Thumb rest under a flying spinner, 200,000 a year. It stays still in the hand while a cage and a propeller turn round and above it. Its own underside is the datum for heights.

- A hardened 1.98 mm spindle, knurled at the end and chamfered by 0.2 mm, is pressed in from above and must end at 1.5 mm.
- A thrust washer, 3.2 mm across, has its underside at 5.9; leave 0.1 mm beneath it.
- The propeller's hub, 11.7 mm across, starts at 6.6; the blades run from about 8 up.
- The cage's inner ring, of inner radius 21.4 at a height of 4, turns round the part and must slip over it at assembly.
- The propeller blows down through this area, so block little of it, but let no 10 mm ball through.
- The thumb pushes up with 50 N at the middle; some children will push at the edge.

The thumb wants width and the airstream wants nothing there, so the cap is an open wheel: a solid disc of 5 mm radius in the middle, one flat ring, and an outer ring 29.5 mm across, joined by four spokes. No gap is wider than 3.7 mm. It passes through the cage's ring with over 6 mm to spare.

It is moulded in polyarylamide with 50% glass. The gate sits in the middle of the underside, closed flush by a valve pin, so that the melt rises round the hub's core and leaves no weld line there, where glass-filled plastic is weak. The spokes are 2 mm wide and only 1.1 thick, so a 1.1 mm rib stands on the back of each and rises towards the hub, to 3.9 mm, where the bending is greatest.

A centred 50 N goes straight from the disc into the spindle's end, at 50 / 1.96 = 26 MPa. The same push on the outer ring is the hard case, and sets the material and the hub: one spoke may have to take it alone, and the bore round the spindle always does. Where the spoke leaves the disc, 50 x 9.2 = 460 N mm on a section modulus of 2.77 mm³ makes 166 MPa; the bore's end sees 6 x 50 x 14.2 / (1.98 x 4.3²) = 116 MPa. ABS yields at about 40, so it would miss the edge push by a factor of four. Polyarylamide with 50% glass bears about 280 MPa, and the hub is 6 mm across at its top, so that the spindle doesn't split it. The cap weighs about 1.15 g, which is 0.5 g more than one in ABS with a 4.2 mm hub.

The hub ends at 5.8 mm, below the washer. Its bore holds 4.3 mm of spindle and is plain. Crush ribs suit ABS only: they would stand 0.05 mm into the spindle's room, 5% of its radius, and polyarylamide with 50% glass breaks at about 2%. The bore is drawn at 1.97 mm, the least that it may measure. It is then stretched by 0.5%, which at 20 GPa makes 100 MPa round the 6 mm hub's bore; the edge push adds 116 x 1.24 = 144, and the sum of 244 stays under 280. In a 4.2 mm hub the push would add 116 x 1.57 = 182, and the sum of 282 would not.

A bore of 1.96 mm would be stretched by 1%, and the sum would be 204 + 144 = 348. So the mould's tolerance lies on the loose side, from 1.97 to 1.99 mm, and the bore alone may not grip. A drop of thin cyanoacrylate at its mouth, left to set before the washer goes on, runs into whatever gap there is and into the knurl, and holds the spindle.

The model, in build123d:

```python
"""Lower cap, of polyarylamide with 50% glass."""

from functools import cache
from build123d import *

HEIGHT = 40
FOOT = (Align.CENTER, Align.CENTER, Align.MIN)
HEAD = (Align.CENTER, Align.CENTER, Align.MAX)
TOWER_Z = (13.8, 34.2)
SPINDLE_D = 1.98
SPINDLE_L = 37
SPINDLE_Z = (HEIGHT - SPINDLE_L) / 2
LOWER_BEARING_Z = TOWER_Z[0]
WASHER_T = 0.3
FLOAT = 0.1
BUSH_L = 7
BUSH_Z = LOWER_BEARING_Z - WASHER_T - 2 * FLOAT - BUSH_L
CAP_SPOKE_W = 2
SPOKES = 4
CAP_HUB_R, CAP_FIT = 3.1, -0.005  # a side: a plain bore, drawn at its tightest, as more would split the hub; pressed on until the spindle bottoms
CAP_RIB_T = 1.1
LOWER_CAP_RIB_Z = 4.2
LOWER_CAP_RINGS, LOWER_CAP_DISC_R = [(13.6, 14.75), (8.7, 10.1)], 5
LOWER_CAP_H, LOWER_CAP_T = 2.5, 1.1


def turned(*profile):
    """A body of revolution about the centre line from its (r, z) corners."""
    with BuildPart() as body:
        with BuildSketch(Plane.XZ):
            Polygon(*profile, align=None)
        revolve(axis=Axis.Z)
    return body.part


def plain_seat(d, depth, play):
    """The room of a seat for a part of diameter d, from its floor at z = 0 up to its mouth, with a lead-in."""
    r = d / 2 + play
    with BuildPart() as room:
        with BuildSketch():
            Circle(r)
        extrude(amount=depth)
        with Locations((0, 0, depth)):
            Cone(r - 0.25, r + 0.1, 0.4, align=HEAD)
    return room.part


@cache
def make_lower_cap():
    (inner_r, outer_r), hub_z = LOWER_CAP_RINGS[0], BUSH_Z - WASHER_T - 2 * FLOAT
    ring = turned((inner_r, 0), (outer_r - 0.35, 0), (outer_r - 0.05, 0.3), (outer_r, LOWER_CAP_T), (outer_r - 0.05, LOWER_CAP_H), (inner_r + 0.15, LOWER_CAP_H), (inner_r, LOWER_CAP_T))
    seat = plain_seat(SPINDLE_D, hub_z - SPINDLE_Z, CAP_FIT)
    with BuildPart() as cap:
        with BuildSketch():
            Circle(LOWER_CAP_RINGS[1][1])
            Circle(LOWER_CAP_RINGS[1][0], mode=Mode.SUBTRACT)
            Circle(LOWER_CAP_DISC_R)
            with PolarLocations(0, SPOKES // 2, angular_range=180):
                Rectangle(2 * inner_r + 0.6, CAP_SPOKE_W)
        extrude(amount=LOWER_CAP_T)
        add(ring)
        for angle in range(0, 180, 360 // SPOKES):
            with BuildSketch(Plane.XZ.rotated((0, 0, angle))):
                end = inner_r + 0.5
                Polygon((-end, 0.5), (end, 0.5), (end, LOWER_CAP_H - 0.2), (1, LOWER_CAP_RIB_Z), (-1, LOWER_CAP_RIB_Z), (-end, LOWER_CAP_H - 0.2), align=None)
            extrude(amount=CAP_RIB_T / 2, both=True)
        Cone(CAP_HUB_R + 0.15, CAP_HUB_R - 0.1, hub_z, align=FOOT)
        with Locations((0, 0, SPINDLE_Z)):
            add(seat, mode=Mode.SUBTRACT)
    return cap.part


result = make_lower_cap()
```
